We need the plate that closes the front of a small robot's welded centre frame and carries what is bolted there. Measure from the middle plane and from the ground. The two side walls are 5 mm thick with inner faces at ±29 mm; their front edges run from 57 to 170 mm high. Each has a tab 40 mm high, centred at 113 mm, that reaches 8 mm forward. The floor plate ends just behind, its underside 51 mm up.

A tube support, 32 mm wide, is held by two M8 bolts on the middle line at 68 and 158 mm, and presses down with up to 500 N. A lamp or jet holder takes two M6 bolts at ±24 mm, 141 mm up. A motor of 91 mm diameter lies crosswise behind, its axis 60 mm from the plate's rear face, so no hand gets in there. Sludge and water all round. 30 a year.

With a motor 14.5 mm behind the plate, nobody can hold a nut, so all four bolts screw into the plate itself. That sets the thickness: 8 mm gives the M8 bolts a full diameter of thread, and it matches the reach of the walls' tabs.

The plate is laser-cut from stainless 316, 68 mm wide to cover both walls, and runs from 50 to 170 mm above the ground, so it also covers the floor's end. A notch in each side, 40.4 mm high and 5.2 mm deep, takes a wall's tab with 0.4 mm of play in height. The notches set the plate's height before welding, and the tabs carry the 500 N down into the walls. The M6 holes lie just above the notches, with about 6 mm of metal between. Threads are cut after welding, so that heat and spatter can't spoil them.

The model, in CadQuery:

```python
"""Nose plate."""

import cadquery as cq

SIDES = (-1, 1)
CUT_PLAY = 0.4  # a tab or pilot in a laser-cut opening
EDGE = 1  # radius of the plate's corners
FRAME_T, FRAME_Y = 5, 29  # each side wall's thickness, and its inner face from the middle
FRAME_W = 2 * (FRAME_Y + FRAME_T)
NOSE_T = 8
NOSE_Z = (50, 170)
TAB_L = 40
NOSE_TAB_Z = 113
BRACKET_BOLTS_Z = (68, 158)
BRACKET_SCREW = 8
NOSE_BOLT, NOSE_BOLT_Y, NOSE_BOLT_Z = 6, 24, 141  # beside the tube support, two bolts for the holder of a lamp or water jet
NOSE_THREADS = [(BRACKET_SCREW, (0, z)) for z in BRACKET_BOLTS_Z] + [(NOSE_BOLT, (s * NOSE_BOLT_Y, NOSE_BOLT_Z)) for s in SIDES]


def make_nose_plate():
    """Closes the frame; the walls' tabs lie in its notches. Drawn lying flat: y is the height above the ground, and z runs forward from the rear face"""
    notches = (
        cq.Workplane("XY")
        .pushPoints([(s * (FRAME_W / 2 - CUT_PLAY / 2), NOSE_TAB_Z) for s in SIDES])
        .rect(2 * FRAME_T, TAB_L + CUT_PLAY)
        .extrude(NOSE_T)
    )
    plate = (
        cq.Workplane("XY")
        .center(0, sum(NOSE_Z) / 2)
        .rect(FRAME_W, NOSE_Z[1] - NOSE_Z[0])
        .extrude(NOSE_T)
        .edges("|Z")
        .fillet(EDGE)
        .cut(notches)
    )
    for d, spot in NOSE_THREADS:
        plate = plate.faces(">Z").workplane(origin=(0, 0, 0)).pushPoints([spot]).hole(d)
    return plate


result = make_nose_plate()
```
